For static balancing, a motorcycle wheel is clamped on this shaft, which rolls on four ball bearings. They sit in pairs, with outer rings 30 mm across and 9 mm wide at 32 mm pitch, centred 139.5 mm either side of the stand's middle. Two cones with 11 mm reamed bores slide along the shaft by hand, are locked by M6 set screws that press on it, and bring 200 N each as close as 50 mm from the middle. Rubber rings of 10 mm bore are pushed on behind them. A wheel may be clamped up to 50 mm from the shaft's middle, and the shaft is then slid along to centre the wheel in the stand. The shaft is lifted out at every wheel change, in a workshop with some damp; 3,000 a year.

With 11 mm given by the cones, strength comes first: 200 N × 89.5 mm is 17.9 N m, or 138 MPa. Most steels carry that, so the surface decides. Each roller presses with 160 N along a line, about 420 MPa and more at the ring's edge as the shaft bends, and the set screws press harder still. Any dent would stop a balanced wheel at the same place each time.

I therefore use shafting sold induction hardened, ground to 11 f7 and chromed. It needs no grinding or plating of its own, only cutting, facing and chamfering. Its actual size of about 10.97 mm leaves 0.03 mm of play in the cones, so they slide but hardly shift the wheel.

The length is 420 mm. The bearings' outer faces are 288 mm apart, so 66 mm is left at each end, enough for a wheel clamped 50 mm from the shaft's middle. Chamfers of 1 mm lead the cones and rubber rings on.

The part in OpenSCAD (millimetres):

```openscad
// Axle.

$fn = 96;

cone_bore = 11;
axle_play = 0.03;
axle_l = 420;
axle_chamfer = 1;
axle_d = cone_bore - axle_play;  // induction-hardened, chromed shafting, 11 f7 as sold

module axle() {
    r = axle_d / 2;
    h = axle_l / 2;
    rotate_extrude()
        polygon([
            [0, -h],
            [r - axle_chamfer, -h],
            [r, -h + axle_chamfer],
            [r, h - axle_chamfer],
            [r - axle_chamfer, h],
            [0, h]
        ]);
}

axle();
```
